The camera on our toy quadcopter needs a trim ring around its lens. It should hide the gap around the barrel and keep the glass off a table if the craft is laid on its nose.

Take the lens axis and the floor of the recess as datum. The recess is 0.8 mm deep. It measures 14.6 x 11.2 mm at the camera's face and about 14.2 x 10.8 mm at its floor, with the long side horizontal. The lens barrel is 8.4 mm in diameter, and its glass, 4.4 mm across, stands 0.6 mm above the floor. The lens sees 110°, and none of that view may be blocked. No load beyond a light knock; 200,000 a year.

The glass stands 0.6 mm above the recess floor and the face around it 0.8 mm, so the face alone protects it by only 0.2 mm. I make the ring 1.1 mm thick, which puts 0.5 mm between glass and table.

The bore is 8.5 mm, a close fit over the barrel. A ring that fits inside the recess's height would be a thin 1.1 mm wide. I make it 11.6 mm across and cut it flat at top and bottom to 10.7 mm. That gives 1.55 mm of width at the sides, and the flats keep it from turning.

The front edges have a 0.3 mm chamfer, which also opens the bore further away from the view. It is moulded in black ABS, so that it throws no bright reflection into the lens, and glued to the recess floor.

The model, in FreeCAD:

```python
"""Bezel. The lens axis is the y axis, and the lens looks toward -y; the recess's floor lies at y = -12.7, and z is up."""

import FreeCAD as App
import Part
from FreeCAD import Vector

CASE_FACE = -13.5
RECESS, BEZEL_D, LENS_D = (14.6, 11.2, 0.8), 11.6, 8.4


def block(x0, x1, y0, y1, z0, z1):
    return Part.makeBox(x1 - x0, y1 - y0, z1 - z0, Vector(x0, y0, z0))


def make_bezel():
    floor = CASE_FACE + RECESS[2]
    front = floor - 1.1
    outer, inner = BEZEL_D / 2, (LENS_D + 0.1) / 2
    chamfer = 0.3
    points = [
        Vector(0, floor, inner),
        Vector(0, floor, outer),
        Vector(0, front + chamfer, outer),
        Vector(0, front, outer - chamfer),
        Vector(0, front, inner + chamfer),
        Vector(0, front + chamfer, inner),
    ]
    profile = Part.Face(Part.makePolygon(points + points[:1]))
    bezel = profile.revolve(Vector(0, 0, 0), Vector(0, 1, 0), 360)
    return bezel.common(block(-7, 7, floor - 2, floor + 1, 0.25 - RECESS[1] / 2, RECESS[1] / 2 - 0.25))


result = make_bezel()
Part.show(result)
```
